This part carries a mixer's motor, which hangs upright from it: 3.7 kg, 90 mm across, with a 36 mm spigot 2 mm high and four M5 threads on a 66 mm circle. Taking the motor's axis and top face as datum, four posts with M4 threads end level with that face, 69 and 102 mm ahead of the axis and 41 mm to either side. Two round posts for the lid's bolts, 17 mm across, rise past that face 122 mm ahead of the axis and 54 mm to either side. The belt pulls forward with about 250 N, 21 mm above the face, on a pulley that starts 6 mm above it, and is tensioned by moving the motor at least 3 mm each way; the room is 125 mm wide, the motor turns at up to 50 Hz, and 4,000 brackets are needed a year.

The motor sits well behind its four posts, so the bracket is a cantilever, and stiffness decides its shape more than strength does. A flat strip of 3 mm steel, 112 mm wide, has a second moment of 250 mm⁴. With both sides folded down to a depth of 20 mm it has about 10,500, some forty times as much, for a blank about 30 mm wider.

So it is a channel of S235, laser-cut and folded twice with an inside radius of 3 mm, and zinc-plated. The flanges point down, beside the motor, where 8 mm is free on each side. The web stays 3 mm thick, which leaves 3 mm under the pulley.

The spigot centres the motor in a 36.4 mm hole. The post screws pass through slots 4.5 mm wide with 8 mm between end centres, so that motor and bracket can move together by 4 mm each way to tension the belt. A front end that is straight across, 111 mm ahead of the axis, meets the lid's posts after about 2.5 mm, half a millimetre short of the 3 mm needed. So that end is cut back by 3 mm over the outer 10 mm of the width on each side, web and flange alike; this frees the full 4 mm, and leaves about 1.5 mm to the posts.

CAD program (CadQuery, mm):

```python
"""Motor bracket. A channel, on four posts. The motor's axis is at x = 0, y = 227, and its top face at z = 350; forward is -y."""

import cadquery as cq

MOTOR_Y = 227
MOTOR_Z = 350
MOTOR_PCD = 66
BRACKET_T, BRACKET_W, BRACKET_FLANGE, BRACKET_ENDS = 3, 112, 14, (116, 262)
BRACKET_SCREWS = [(x, y) for x in (-41, 41) for y in (125, 158)]
CORNER_W, CORNER_L = 10, 3  # cut off each front corner, to pass the lid's posts


def block(width, height, radius):
    """A block on the free ends of the flanges, with its two long upper edges rounded."""
    return (
        cq.Workplane("XY", origin=(0, BRACKET_Y, MOTOR_Z - BRACKET_T - BRACKET_FLANGE))
        .box(width, BRACKET_ENDS[1] - BRACKET_ENDS[0], height, centered=(True, True, False))
        .edges("|Y and >Z")
        .fillet(radius)
    )


BRACKET_Y = sum(BRACKET_ENDS) / 2

# what is cut off the front corners, through web and flange
corners = (
    cq.Workplane("XY", origin=(0, BRACKET_ENDS[0], MOTOR_Z))
    .pushPoints([(-BRACKET_W / 2, 0), (BRACKET_W / 2, 0)])
    .box(2 * CORNER_W, 2 * CORNER_L, 50)
)

# the channel, with the free corners of its flanges rounded
bracket = (
    block(BRACKET_W, BRACKET_FLANGE + 2 * BRACKET_T, 2 * BRACKET_T)
    .cut(block(BRACKET_W - 2 * BRACKET_T, BRACKET_FLANGE + BRACKET_T, BRACKET_T))
    .cut(corners)
    .edges("|X and <Z")
    .fillet(4)
)

result = (
    bracket.faces(">Z")
    .workplane(origin=(0, 0, 0))
    .pushPoints(BRACKET_SCREWS)
    .slot2D(8 + 4.5, 4.5, 90)  # to tension the belt
    .cutThruAll()
    .center(0, MOTOR_Y)
    .hole(2 * 18.2)
    .polarArray(MOTOR_PCD / 2, 45, 360, 4)
    .hole(2 * 2.75)
)
```
